Between a rover's flat nylon spine and each of its gear motors sits a spacer that joins the two. The spine's side is 13 mm high, with its edges rounded to 2.5 mm. Two dowels of 2.7 mm stand out of it, 17.5 mm apart and 10 mm above its lower edge, and go on into the gear case. The case is 22.5 mm wide, reaches from below the spine to 14.8 mm above its lower edge, and must sit 3 mm off the spine. The wheel can push up with 5 N, 36 mm out from the spine, while the floor drags it sideways with 4 N, 43 mm below the spine's lower edge. Forty are needed a year, for dry use.

The rounded edges leave only 8 mm of flat on the spine, too little to glue a motor to directly. A plate 26 x 16 mm covers the case's full width and stands past the spine's upper edge, so glue can also fill the grooves beside the roundings. The joint then works over the full 13 mm: 5 N x 36 mm + 4 N x 49.5 mm = 378 N mm on 26 x 13² / 6 = 732 mm³ is 0.5 MPa.

The 3 mm gap is a stock sheet thickness, so I laser-cut the pad from acrylic and need no other operation. Two 3 mm holes, 10 mm above the pad's lower edge, slip over the dowels with 0.3 mm of play, and that edge lies level with the spine's underside. The corners are rounded to 1.5 mm.

The model, in build123d:

```python
"""Motor pad. The origin is in the middle of its face on the spine, 8 mm above the spine's lower edge; y points up and z to the gear case."""

from build123d import *

TYRE_D = 65
AXLE_Z = TYRE_D / 2
MOUNT_HOLES = [(20.5, -8.75), (20.5, 8.75)]  # in the gear case, up from the wheel's axle and to either side of it; the spine's dowels enter them
MOUNT_HOLE_D = 3
BANK_Z = 43
PAD = (26, 16, 3)  # between the spine and each gear case
PAD_CORNER = 1.5
CUT = Mode.SUBTRACT


def disc(d, z0, z1, at=(0, 0), mode=Mode.ADD):
    with Locations((*at, (z0 + z1) / 2)):
        Cylinder(d / 2, abs(z1 - z0), mode=mode)


def rounded(wide, long, radius, z0, z1, at=(0, 0), mode=Mode.ADD):
    with BuildSketch(Plane.XY.offset(z0)) as outline:
        with Locations(at):
            RectangleRounded(wide, long, radius)
    extrude(outline.sketch, amount=z1 - z0, mode=mode)


def pad_holes():
    return [(y, AXLE_Z + x - BANK_Z - PAD[1] / 2) for x, y in MOUNT_HOLES]


with BuildPart() as pad:
    rounded(PAD[0], PAD[1], PAD_CORNER, 0, PAD[2])
    with Locations(*pad_holes()):
        disc(MOUNT_HOLE_D, 0, PAD[2], mode=CUT)

result = pad.part
```
